At the front of each rubber track, two idler wheels turn together on a fixed axle. Design the hub that joins them. Distances are in mm from its middle, the same both ways.

- Wheels: 50 mm bore, 18 thick, inner faces at ±58. Each has three 5.5 mm holes on a 31 mm radius, at 60°, 180° and 300°, for M5 x 30 screws from outside.
- Two ball bearings, 17 x 40 x 12, from ±70.5 to ±82.5. The axle stands still and has a 22 mm collar between them.
- Track lugs pass between ±31 and ±55, with their tips 59 from the axis.
- The track pulls with up to 5.7 kN in hard reverse.
- Outer wheel removable on the vehicle. Water and grit around it.
- 40 a year.

Because the hub turns round a fixed load, the bearings' outer rings must be the tight ones. I bore the seats to 39.98 mm and let the inner rings slip on the axle. Each seat sits in a 50 mm spigot that also centres a wheel, so the track's pull goes from wheel to bearing through a 5 mm wall and does not load the screws.

The body between the wheels is 74 mm in diameter. Its end faces locate the wheels at ±58, and the lugs still pass 22 mm above it. The M5 threads at 31 mm radius lie midway between spigot and rim, with 3.5 mm of metal on each side. They are 14 deep, for the 12 mm of screw that comes through the wheel.

A 32 mm bore clears the axle's collar. The hub is turned from 6061-T6, from each end, tapped in a jig and hard anodised, with the bearing seats masked.

The part in CadQuery (millimetres):

```python
"""Idler hub."""

import math
import cadquery as cq

SLIP = 0.03
N7 = 0.02  # off a bore that grips a bearing's outer ring
LEAD_IN = 0.5
PITCH = {3: 0.5, 4: 0.7, 5: 0.8, 6: 1, 8: 1.25, 10: 1.5}
RIM_V = 58
WHEEL_BEARING = (17, 40, 12)
IDLER_THREAD = 14
IDLER_SEAT = 50
IDLER_WAIST = 74
IDLER_BORE = 32
IDLER_HUB_V = 82.5
IDLER_SCREWS = [(31 * math.cos(a), 31 * math.sin(a)) for a in (math.radians(60 + 120 * k) for k in range(3))]


def tapped(d, depth):
    """A blind tapped hole below the origin, with its tap drill running on."""
    core, end = d - PITCH[d], depth + 3 * PITCH[d]
    return (
        cq.Workplane("XZ")
        .polyline([(0, 0), (d / 2, 0), (d / 2, -depth), (core / 2, -depth), (core / 2, -end), (0, -end - 0.18 * core)])
        .close()
        .revolve(360, (0, 0, 0), (0, 1, 0))
    )


IDLER_BEARING_V = IDLER_HUB_V - WHEEL_BEARING[2]

seat, bore = IDLER_SEAT - SLIP, WHEEL_BEARING[1] - N7
half = (
    cq.Workplane("XY")
    .circle(IDLER_WAIST / 2)
    .extrude(RIM_V)
    .faces(">Z")
    .edges()
    .chamfer(LEAD_IN)
    .union(cq.Workplane("XY").circle(seat / 2).extrude(IDLER_HUB_V))
    .cut(cq.Workplane("XY").circle(IDLER_BORE / 2).extrude(IDLER_HUB_V))
    .cut(cq.Workplane("XY").workplane(offset=IDLER_BEARING_V).circle(bore / 2).extrude(WHEEL_BEARING[2]))
    .faces(">Z")
    .edges()
    .chamfer(LEAD_IN)
)
for x, y in IDLER_SCREWS:
    half = half.cut(tapped(5, IDLER_THREAD).translate((x, y, RIM_V)))
hub = half.union(half.mirror("XY"), clean=False)

result = hub
```
